Between a balance's pan and its weighing cell, one rigid piece gathers the load from four corners. Datum: the middle of the cell's receiving face; y rearward, mm.

- Receiving face 48 x 14, with M4 threads at x = ±19 and 3 mm dowels at x = ±11.
- Four rubber caps sit at z = 26, at (±78.5, 51.5) and (±78.5, -105.5). Each needs an 11 mm seat and a 6 mm bore, 8 deep.
- Below each cap an overload screw, head 7 across, stands at z = 0. It must meet the part after 1.5 mm, and be set from above with a 3 mm key once the part is fitted.
- Load 120 N, up to 61 N on one cap; the screws take over at about 100 N.
- Room: straight between receiving face and caps the works reach z = 0.5, elsewhere z = 7; the housing's deck starts at z = 15.5. Only the caps' seats pass through it, in 14.5 mm bores, without touching.
- 5 to 40 °C.
- 4,000 a year.

The receiving face lies well behind the middle of the four caps, so the front arms are the long ones, 131 mm from hub to post. They set the section.

Die-cast A380 gives ribs and tall posts in one piece at 4,000 a year. Only the hub's pad is milled, and the holes are drilled.

- **Arms:** each is a strip 16 x 2.5 mm with a rib on top, 12.5 mm high in all. At the hub's edge, 100 N x 110 mm / 133 mm³ = 83 MPa. At 61 N the arm itself bends about 0.35 mm. What it stands on gives way too, so the 1.5 mm gap is to be tested.
- **Pad:** it is 1.5 mm thick and holds the arms above the works. The ribs end at z = 14, 1.5 mm under the deck.
- **Posts:** 11 mm at the top, which leaves about 1.7 mm all round in the bores. They are hollow right through, at least 4 mm wide, so a key reaches the overload screws; the feeler goes in from the side. The screw heads, at 7 mm, still meet the rim of the hole.

The part in CadQuery (millimetres):

```python
"""Pan support. Here x = y = 0 is the middle of the four caps; the brief's datum lies at y = 27 (HOOK_Y), z = 0."""

import math
import cadquery as cq

SLIP = 0.03
M4_CLOSE = 4.3
DOWEL_D = 3
DRAFT, CAST_DRAFT = 1, 2


def both(x, y):
    return [(-x, y), (x, y)]


POST_AT, POST_D, POST_TOP = 78.5, 11, 85
POSTS = both(POST_AT, -POST_AT) + both(POST_AT, POST_AT)
CAP_STEM = 6
CAP_STEM_L = 6
CELL_Y, CELL_Z, CELL_H = 5, 19, 40
RECEIVER = -29
RECEIVER_BACK = -15
NOSE_HALF = 24
LOAD_Y = (RECEIVER + RECEIVER_BACK) / 2
SUPPORT_SCREWS, SUPPORT_DOWELS = both(19, LOAD_Y), both(11, LOAD_Y)
HOOK_Y = CELL_Y - LOAD_Y
SUPPORT_PAD, SUPPORT_T, SUPPORT_TOP, ARM_END = 1.5, 2.5, 73, 17
SUPPORT_Z = CELL_Z + CELL_H


def stroke(start, end, width):
    """What a round tool of this width covers on its way between two points."""
    dx, dy = end[0] - start[0], end[1] - start[1]
    middle = ((start[0] + end[0]) / 2, (start[1] + end[1]) / 2, SUPPORT_PAD)
    return cq.Workplane("XY", origin=middle).slot2D(
        math.hypot(dx, dy) + width, width, math.degrees(math.atan2(dy, dx))
    )


def rounded(at, width, height, radius):
    """A rounded rectangle on the underside of the plate."""
    outline = cq.Sketch().rect(width, height).vertices().fillet(radius).reset()
    return cq.Workplane("XY", origin=(*at, SUPPORT_PAD)).placeSketch(outline)


def peg(at, d, root, tip, draft=DRAFT):
    """A drafted boss or core pin between two heights, d across at its tip."""
    radii = (d / 2 + abs(tip - root) * math.tan(math.radians(draft)), d / 2)
    if tip < root:
        radii = radii[::-1]
    return cq.Workplane(
        obj=cq.Solid.makeCone(*radii, abs(tip - root), cq.Vector(*at, min(root, tip)))
    )


def rod(places, d, z0, z1):
    return cq.Workplane("XY", origin=(0, 0, z0)).pushPoints(places).circle(d / 2).extrude(z1 - z0)


def roots(part, z):
    """The edges along which ribs and bosses rise from a plate's top."""

    def rises(face):
        box = face.BoundingBox()
        return abs(box.zmin - z) < 0.01 < box.zlen

    return part.faces().filter(rises).edges().filter(lambda e: abs(e.Center().z - z) < 0.01)


def under_cell(places):
    """Places (x, y) of the cell, in the product."""
    return [(x, CELL_Y - y) for x, y in places]


def pan_support_casting():
    top, post_top = SUPPORT_TOP - SUPPORT_Z, POST_TOP - SUPPORT_Z
    hub = (0, HOOK_Y)
    support = rounded(hub, 52, 34, 6).extrude(SUPPORT_T)
    for post in POSTS:
        support = support.union(stroke(hub, post, 16).extrude(SUPPORT_T))
        support = support.union(rounded(post, ARM_END, ARM_END, 3).extrude(SUPPORT_T))
    for post in POSTS:
        support = support.union(stroke(hub, post, 4.5).extrude(top - SUPPORT_PAD, taper=CAST_DRAFT))
    support = support.union(peg(hub, 10, SUPPORT_PAD, top, CAST_DRAFT))
    support = support.cut(peg(hub, 5, top, SUPPORT_PAD + SUPPORT_T, CAST_DRAFT))
    support = support.union(
        rounded(hub, 2 * NOSE_HALF - 2, RECEIVER_BACK - RECEIVER, 2).extrude(-SUPPORT_PAD, taper=CAST_DRAFT)
    )
    for post in POSTS:
        support = support.union(peg(post, POST_D, SUPPORT_PAD, post_top))
        support = support.cut(peg(post, 4, post_top, SUPPORT_PAD, 1.5))
    return roots(support, SUPPORT_PAD + SUPPORT_T).fillet(1)


support = pan_support_casting()
post_top = POST_TOP - SUPPORT_Z
support = support.cut(rod(POSTS, CAP_STEM, post_top - CAP_STEM_L - 2, post_top))
for d, places in ((M4_CLOSE, SUPPORT_SCREWS), (DOWEL_D + SLIP, SUPPORT_DOWELS)):
    support = support.cut(rod(under_cell(places), d, 0, SUPPORT_PAD + SUPPORT_T))

result = support
```
